On a standing lift, the user's shins press on pads that slide on two rods beside the mast. This part carries one rod's guide block out from the mast.

- The mast is a steel square tube, 60 mm wide, with corners rounded to 5 mm and a flat side face. That face is the datum.
- The guide block is solid steel with a 40 × 40 mm face, edges rounded to 4 mm. Its face is parallel to the mast's, 66 mm away, and its centre is 470 mm above the floor and 2 mm ahead of the mast's centre line.
- The rod's axis runs fore and aft through the block's centre, 84 mm from the mast.
- Each shin pushes back along its rod with 400 N. If only one rod is locked, its block takes 800 N.
- Mast and block are of weldable steel. The lift is wiped with disinfectant.
- Quantity: 800 a year, for left and right.

The beam is a short cantilever. Its worst moment, at the mast, is 800 N × 84 mm = 67 N m. A 40 mm square tube with a 2.3 mm wall has a section modulus of about 3,900 mm³, so the stress is 17 MPa and plain S235 is ample.

Strength doesn't set the size; the block does. With the same 40 mm section and 4 mm corners, tube and block meet flush and the weld runs round all four sides. On the mast, 40 mm stays on the flat of the 60 mm face.

The piece is a 66 mm length sawn square at both ends, and it fits left and right. Welding closes both ends, so a 4 mm hole in the underside lets the hot air out. Facing down, it doesn't collect cleaning fluid.

CAD program (OpenSCAD, mm):

```openscad
// Knee beam, lying along y with z up. The origin is at its middle, 33 mm out from the mast's side face.

$fn = 96;
eps = 0.01;

VENT = 4;  // lets the air out of a tube that is welded shut
TUBE = 60;
LEG_R = 4;
KNEE_Y = 114;
BEAM = 40;
BEAM_WALL = 2.3;
BLOCK_W = 36;

BEAM_L = KNEE_Y - BLOCK_W / 2 - TUBE / 2;

module rounded_square(size, r) {
    offset(r = r)
        square(size - 2 * r, center = true);
}

module box_section(size, wall, r) {
    difference() {
        rounded_square(size, r);
        rounded_square(size - 2 * wall, max(r - wall, 0));
    }
}

difference() {
    rotate([90, 0, 0])
        linear_extrude(BEAM_L, center = true)
            box_section(BEAM, BEAM_WALL, LEG_R);
    translate([0, 0, -BEAM / 2 - eps])
        cylinder(h = 2 * BEAM_WALL, d = VENT);
}
```
